- In a hand tube bender, this part presses 12.7 mm tube round a fixed wheel and carries the moving handle.
- Datum: its pivot axis, mid-thickness; x along the tube toward the handle, y away from the wheel, z to the front.
- Wheel: centre at y −62, rim radius 39 mm, 20 mm thick. Tube centre line at y −23.9; bending it takes 50 N m about the wheel's centre.
- Pivot: 10.4 mm pin, head from z 11.6; one wave washer needs 1.6 mm under it.
- Link: bar at z −20 to −10, edges at x ±10, running toward the wheel. The closed shoe must stop square to it, taking about 0.8 kN.
- Handle: 13.5 × 38 mm socket, mouth at (56, −4.5), rising 9°; staked from behind at 6.5 and 20 mm, 1.2 mm deep. 200 N, 263 mm out.
- Marks at x 0, 13.2, 28.1 and 31.8: the bend's start, 45°, and R and L, for 90° legs measured from the tube's right and left ends to the inside of the bend.
- It tips open to admit the tube, and must not dent or scrape it.
- 8,000 yearly; damp, dropped.

The handle's 200 N at 263 mm puts about 220 MPa in a 13.4 mm spigot and about 400 MPa in its root. So the shoe is forged in 42CrMo4 and tempered to 32 HRC. The parting lies in the groove's plane, and the groove is milled from solid.

The groove runs straight to x 37, where the tube pushes back with 50 N m / 37 mm = 1.35 kN. The groove has 6.45 mm radius and its floor stands 0.2 mm off the tube. At the heel it curves away at R40, so the edge does not scrape. At the nose it follows an arc about the pivot, so the shoe closes without denting the tube. The sole clears the wheel's rim by 0.5 mm.

A lug, 10 × 9 mm and 7 mm high, stands on the back and meets the link's edge 15 mm below the pivot. The pad round the pivot is 20 mm thick and the body 17 mm, so only the pad is faced. The four ticks are engraved in it. The R tick is set out from the tube's centre line: a 90° bend takes up 38.1 × π/2 = 59.85 mm of tube, so R stands at 59.85 − 31.75 = 28.1 mm. Set out from the arc at the inside of the bend, it would stand at x 18.1, and a leg measured from the right end would come out 10 mm short.

The part in CadQuery (millimetres):

```python
"""Shoe."""

from math import cos, pi, radians, sin, tan
import cadquery as cq

TUBE_D, BEND_R = 12.7, 38.1  # 1/2 inch OD refrigeration tube, radius at its centre line
GROOVE_R = TUBE_D / 2 + 0.1
ROOT_R = BEND_R - TUBE_D / 2
WIDTH = 20  # wheel and shoe
PIVOT_SPAN = 62
PIVOT_D = 10.5  # the bore of a DIN 137 B 10 washer
MOUTH_D, MOUTH_ANGLE = 11.5, 60  # the pin's lead-in
DRAFT, STOCK = 7, 1  # forgings: draft, and stock on cut faces
SLANT = (WIDTH / 2 + STOCK) * tan(radians(DRAFT))  # what the draft takes off a side wall
NECK_PAST = 10  # a neck's outline runs on past its shoulder, and is cut back
TICK_W, TICK_DEEP = 1.2, 0.57  # engraved as a 90 degree vee
WHEEL_R = 39
SOLE = WHEEL_R + 0.5 - PIVOT_SPAN
SHOE_GROOVE = BEND_R + 0.1 - PIVOT_SPAN  # the groove's floor stands 0.2 off the tube
EYE_R, NOSE_SLOPE, HEEL_X = 10.5, 12, 37
PAD_SLOPE, PAD_END_SLOPE, PAD_SOLE_R, PAD_TIP_R, PAD_EDGE = 22, 66, 9, 3.5, 1.5
BODY_T, BODY_EDGE, BACK_SLOPE, BACK_R = 17, 7, 13, 45
HEEL_OUT, HEEL_SLOPE, HEEL_R, THROAT_R = 6, 58, 11, 3
LEAD_R, LEAD_ANGLE = 40, 20  # the groove curves away at the heel, so as not to scrape the tube
NOSE_ANGLE = 40  # at the nose it follows the pivot, so that the shoe closes without denting the tube
SHOE_NECK_AT, RISE = (56, -4.5), 9
COLLAR_D, COLLAR_L = 16, 8
MARKS = [0, ROOT_R * tan(pi / 8), BEND_R * pi / 2 - ROOT_R, ROOT_R]  # 0, 45, R and L, to the inside of the bend; R allows for the tube that the bend takes up, at its centre line
MARK_L, MARK_UP = 4, 2.5
LINK_W = 20
LUG_W, LUG_L, LUG_H, LUG_R = 10, 9, 7, 1.5
LUG_AT = ((LINK_W + LUG_W) / 2, -15)
SOCKET_D = 13.5
SPIGOT_D, SPIGOT_L, SPIGOT_LEAD, SPIGOT_ROOT = SOCKET_D - 0.1, 35, 1.5, 1
DENTS, DENT_DEEP, DENT_D = (6.5, 20), 1.2, 7.5
SHOE_NECK = cq.Plane((*SHOE_NECK_AT, 0), (cos(radians(RISE)), sin(radians(RISE)), 0), (0, 0, 1))


def along(neck, x, y=0):
    """A point given along and across a handle's axis."""
    return neck.toWorldCoords((x, y)).toTuple()[:2]


def line(point, angle):
    return (*point, radians(angle))


def tangent(angle, radius):
    """The line at that angle which touches a circle about the origin, with the circle on its right."""
    return line((-radius * sin(radians(angle)), radius * cos(radians(angle))), angle)


def meeting(*lines):
    """The corners of the outline that these lines enclose."""
    points = []
    for (ax, ay, a), (bx, by, b) in zip(lines, lines[1:] + lines[:1]):
        t = ((bx - ax) * sin(b) - (by - ay) * cos(b)) / sin(b - a)
        points.append((ax + t * cos(a), ay + t * sin(a)))
    return points


def rounded(points, *corners):
    """A polygon with some of its corners rounded, each given as (point, radius)."""
    outline = cq.Sketch().polygon([*points, points[0]])
    for point, radius in corners:
        outline = outline.vertices(cq.NearestToPointSelector(point)).fillet(radius).reset()
    return outline


def rounded_rect(width, length, radius):
    return cq.Sketch().rect(width, length).vertices().fillet(radius).reset()


def drafted(outline, height, edge):
    """A forged slab: drafted both ways from the parting, its top and bottom edges rounded."""
    return (
        cq.Workplane("XY")
        .placeSketch(outline)
        .extrude(height / 2, taper=DRAFT)
        .faces(">Z")
        .edges()
        .fillet(edge)
        .mirror("XY", union=True)
    )


def stub(collar):
    """The forged stock for a spigot, and the collar behind it."""
    r, end = SPIGOT_D / 2 + STOCK, SPIGOT_L + STOCK
    return (
        cq.Workplane(SHOE_NECK)
        .polyline([(collar[-1][0], 0), (end + 1, 0), (end + 0.4, r - 1.5), (end - 1, r), (3 * STOCK, r), *collar])
        .close()
        .revolve(360, (0, 0, 0), (1, 0, 0))
    )


def round_spigot(shoulder):
    """What the lathe takes off round a spigot; shoulder runs outward from the handle's end."""
    r, far = SPIGOT_D / 2, SPIGOT_L + 5
    section = rounded(
        [(0, r), (SPIGOT_L - SPIGOT_LEAD, r), (SPIGOT_L, r - 0.5), (SPIGOT_L, 0), (far, 0),
         (far, shoulder[-1][1]), *shoulder[::-1]],
        ((0, r), SPIGOT_ROOT),
    )
    return cq.Workplane(SHOE_NECK).placeSketch(section).revolve(360, (0, 0, 0), (1, 0, 0))


def dents(d):
    """The 140 degree cones that a staking punch or a drill's point leaves on the back of a round of diameter d."""
    cone = cq.Solid.makeCone(
        0, DENT_D / 2, DENT_D / 2 * tan(radians(20)),
        cq.Vector(0, 0, DENT_DEEP - d / 2), cq.Vector(0, 0, -1),
    )
    return (
        cq.Workplane(SHOE_NECK)
        .pushPoints([(x, 0) for x in DENTS])
        .eachpoint(lambda loc: cone.moved(loc), True)
    )


def shoe_forging():
    r, eye, swell = BODY_T / 2, EYE_R - 0.5, COLLAR_D / 2 + 1.2 * STOCK

    brow, toe, heel, throat, end_low, end_high, saddle = points = meeting(
        tangent(-BACK_SLOPE, eye), tangent(90 + NOSE_SLOPE, eye), line((0, SOLE - 2 * STOCK), 0),
        line((HEEL_X + HEEL_OUT, SOLE), HEEL_SLOPE), line(along(SHOE_NECK, 0, -r), RISE),
        line(along(SHOE_NECK, NECK_PAST), 90 + RISE), line(along(SHOE_NECK, 0, r), RISE))
    body = rounded(
        points, (brow, eye), (heel, HEEL_R), (throat, THROAT_R), (saddle, BACK_R),
        *[(at, BODY_EDGE + 0.8) for at in (toe, end_low, end_high)])

    brow, nose, heel, tip = points = meeting(
        tangent(-PAD_SLOPE, EYE_R), tangent(90 + NOSE_SLOPE, EYE_R), line((0, SOLE - 2 * STOCK - SLANT), 0),
        line((HEEL_X, SOLE), PAD_END_SLOPE))
    pad = rounded(points, (brow, EYE_R), (nose, PAD_SOLE_R), (heel, PAD_SOLE_R), (tip, PAD_TIP_R))

    lug = (
        cq.Workplane("XY", origin=(*LUG_AT, STOCK - WIDTH / 2))
        .placeSketch(rounded_rect(LUG_W + 4 * STOCK, LUG_L + 4 * STOCK, LUG_R + 2 * STOCK))
        .extrude(-LUG_H - STOCK, taper=DRAFT)
    )

    # where the lug meets the back of the pad
    x, y = LUG_AT
    back = -WIDTH / 2 - STOCK
    lug_foot = cq.selectors.BoxSelector((x - 7.5, y - 7, back - 0.1), (x + 7.5, y + 7, back + 0.1), boundingbox=True)

    return (
        drafted(body, BODY_T, BODY_EDGE)
        .union(drafted(pad, WIDTH + 2 * STOCK, PAD_EDGE))
        .union(stub([(STOCK, swell), (1.5 - COLLAR_L, swell), (-COLLAR_L, r - 1)]))
        .union(lug)
        .edges(lug_foot)
        .fillet(2)
        .faces("<Z")
        .edges()
        .fillet(1)
    )


# the milled faces, sole and lug
lug = (
    cq.Workplane("XY", origin=(*LUG_AT, -WIDTH / 2))
    .placeSketch(rounded_rect(LUG_W, LUG_L, LUG_R))
    .extrude(-LUG_H - STOCK)
)
shoe = (
    cq.Workplane("XY", origin=(0, SOLE, 0))
    .box(200, 50, WIDTH, centered=(True, False, True))
    .union(lug)
    .intersect(shoe_forging())
)

r = COLLAR_D / 2
shoe = shoe.cut(round_spigot([(0, r), (-COLLAR_L, r), (-COLLAR_L, COLLAR_D)]))
shoe = shoe.cut(dents(SPIGOT_D))  # the moving handle is staked from behind

start, middle = radians(270 - NOSE_ANGLE), radians(270 - NOSE_ANGLE / 2)
nose_end = (-SHOE_GROOVE * cos(start), -SHOE_GROOVE * sin(start))
path = (
    cq.Workplane("XY")
    .moveTo(*nose_end)
    .threePointArc((-SHOE_GROOVE * cos(middle), -SHOE_GROOVE * sin(middle)), (0, SHOE_GROOVE))
    .lineTo(HEEL_X, SHOE_GROOVE)
    .tangentArcPoint((LEAD_R * sin(radians(LEAD_ANGLE)), LEAD_R * (1 - cos(radians(LEAD_ANGLE)))))
)
groove = (
    cq.Workplane(cq.Plane((*nose_end, 0), (0, 0, 1), (-sin(start), cos(start), 0)))
    .circle(GROOVE_R)
    .sweep(path)
)
shoe = shoe.cut(groove)

shoe = (
    shoe.faces(">Z")
    .workplane(origin=(0, 0, 0))
    .cskHole(PIVOT_D, MOUTH_D, MOUTH_ANGLE)
    .pushPoints([(x, SOLE + MARK_UP) for x in MARKS])
    .slot2D(MARK_L, TICK_W, 90)
    .cutBlind(-TICK_DEEP, taper=45)
)

result = shoe
```
